- Housing for the two flight boards of a hoverbike; it hangs under the seat, open side down, and a screwed lid closes it.
- Datum: centre of the closed top; x along the craft, y across.
- Boards: 130 x 62 x 1.6 mm, side by side, centred at y = ±33, with screw holes at ±48 and ±26 from each centre.
- Four buffers with M4 threads hold it from above at x = ±68, y = ±40.
- Twenty 3 mm cables, plugged in before the lid closes. On each board they leave forward at -23, -13, -4, 4, 13 and 23 from its centre line, and aft at -18, -6, 6 and 18. Their axes are 2.5 mm beyond the board's face.
- Height sensors look down.
- Dry indoor air, light loads, five a year.

Twenty cable exits and twelve screw bosses in one shell would need a costly mould, and a folded box would need loose standoffs. Printed PA12 gives them all in one piece, which suits five a year.

The shell is 180 x 140 x 21 mm with 2.5 mm walls. That leaves 22.5 mm at each end of the boards for plugs and cable bends, and 3.5 mm at their sides. Eight bosses hold the boards 7.5 mm from the inside of the closed top, clear of the buffers' screw heads. Four corner bosses run to the full depth for the lid. All have 2.3 mm pilots for thread-forming screws.

Each exit is a slot 3.4 mm wide, open at the edge. A cable with its plug already on can be laid in sideways, and nothing has to be threaded through a hole. The open side faces down, so sensors need only a window in the lid.

The model, in build123d:

```python
"""Computer case. Hangs with its open side down, but is drawn upside down: z = 0 is the closed top, +z points down, -x forward and +y to the left."""

from build123d import *

SIDES = (-1, 1)
STAND = (Align.CENTER, Align.CENTER, Align.MIN)
HANG = (Align.CENTER, Align.CENTER, Align.MAX)
CLEAR = {2.5: 2.7, 3: 3.4, 4: 4.5, 5: 5.5, 6: 6.6}  # clearance holes
DAMPER_X = 68
DAMPER_Y = 40
BOX_L = 180
BOX_W = 140
BOX_H = 21
BOX_WALL = 2.5
BOX_R = 6
LID_BOSS_X, LID_BOSS_Y, BOSS_D, BOSS_PILOT = 84, 64.5, 8, 2.3
BOARD_T = 1.6
BOARD_Z = 10
BOARD_SCREW_X = 48
BOARD_SCREW_Y = 26
LANE_Y = 33  # two boards lie side by side, and either flies the craft alone
SIGNAL_D = 3
PORT_D = SIGNAL_D + 0.4
PORT_Z = BOARD_Z + BOARD_T + 2.5
FRONT_PORTS = {"motors": -23, "gauge": -13, "cut-off": -4, "enable": 4, "stick left": 13, "stick right": 23}
REAR_PORTS = {"motors": -18, "own panel": -6, "other panel": 6, "supply": 18}


def corners(x, y):
    return [(a * x, b * y) for a in SIDES for b in SIDES]


DAMPERS, LID_BOSSES, BOARD_SCREWS = corners(DAMPER_X, DAMPER_Y), corners(LID_BOSS_X, LID_BOSS_Y), corners(BOARD_SCREW_X, BOARD_SCREW_Y)
LANES = (LANE_Y, -LANE_Y)  # the left and the right board, in the case
BOARD_BOSSES = [(x, lane + y) for lane in LANES for x, y in BOARD_SCREWS]
CABLE_SLOTS = [[lane + y for lane in LANES for y in ports.values()] for ports in (FRONT_PORTS, REAR_PORTS)]

with BuildPart() as case:
    with BuildSketch():
        RectangleRounded(BOX_L, BOX_W, BOX_R)
    extrude(amount=BOX_H)
    with BuildSketch(Plane.XY.offset(BOX_WALL)):
        RectangleRounded(BOX_L - 2 * BOX_WALL, BOX_W - 2 * BOX_WALL, BOX_R - BOX_WALL)
    extrude(amount=BOX_H, mode=Mode.SUBTRACT)
    for places, top in ((LID_BOSSES, BOX_H), (BOARD_BOSSES, BOARD_Z)):
        with Locations(*places):
            Cylinder(BOSS_D / 2, top, align=STAND)
        with Locations(*[(x, y, top) for x, y in places]):
            Cylinder(BOSS_PILOT / 2, min(top - 1.5, 10), align=HANG, mode=Mode.SUBTRACT)
    with Locations(*DAMPERS):
        Hole(CLEAR[4] / 2)
    for s, slots in zip(SIDES, CABLE_SLOTS):
        with BuildSketch(Plane.YZ.offset(s * BOX_L / 2)):
            for y in slots:
                SlotCenterPoint((y, BOX_H), (y, PORT_Z), PORT_D)
        extrude(amount=-s * BOX_WALL, mode=Mode.SUBTRACT)

result = case.part
```
